Each motor pod of a farm drone shows a green light to the pilot through a lens on its outer wall. The wall is a cylinder of 48 mm radius, drafted by up to 0.4 mm towards its top and bottom. From the centre of a 5 mm locating hole, the wall runs 13 mm up to the rim and 19.5 mm down to the pod's underside, and two 10 mm light openings lie 12° to either side at the same height. The lens must cover all three holes, keep spray out of them, and live with sun, rain and pesticide mist. It carries no load but its own weight and the motor's vibration. We need 4,000 a year.

UV-stabilised polycarbonate, moulded in green, colours the light without paint and takes knocks; a plain grade would yellow and turn brittle in the sun. The lens measures about 53 × 21 mm, which leaves a wide bonding land round the 10 mm openings and stays over 2 mm below the rim. It is 3 mm thick. Its hollow back has a radius of 48.02 mm, so it lies on the wall with a film of adhesive, 0.3 mm thick at most, and the curve keeps it from turning. A 4.9 mm peg reaches 2 mm into the locating hole and places it while the adhesive sets. The sides have 3° of draft. The front edge is rounded to 1.5 mm. The program finds the front as the blank's outermost face and not as its largest, which is the flat back: the hollow would cut a radius away there, and leave the front edge sharp. The mould parts along the hollow back, so no parting line crosses the visible face. Chemical attack on polycarbonate is a risk, to be tested with the actual pesticides.

The part in CadQuery (millimetres):

```python
"""Lamp lens. The origin is on the axis of the pod's wall, 4 mm above the locating hole's centre; x points out through the hole and z up."""

import cadquery as cq

POD_D = 96
LAMP = (53, 22)
LAMP_Z = -4
LAMP_THICK = 3


def cylinder(r, h):
    # the seam is on -x, clear of the lens
    return cq.Workplane("XY").circle(r).extrude(h / 2, both=True).rotate((0, 0, 0), (0, 0, 1), 180)


LENS_BACK_R = POD_D / 2 + 0.02

oblong = cq.Sketch().rect(*LAMP).vertices().fillet(10)

part = (
    cq.Workplane("YZ", origin=(POD_D / 2 - 10, 0, LAMP_Z))
    .placeSketch(oblong)
    .extrude(16, taper=3)
    .intersect(cylinder(POD_D / 2 + LAMP_THICK, 60))
)
part = part.faces(">X").edges().fillet(1.5)  # the curved front; the blank's flat back is larger
part = part.cut(cylinder(LENS_BACK_R, 60))
part = part.union(cq.Workplane("YZ", origin=(POD_D / 2 + 1, 0, LAMP_Z)).circle(4.9 / 2).extrude(-3))

result = part
```
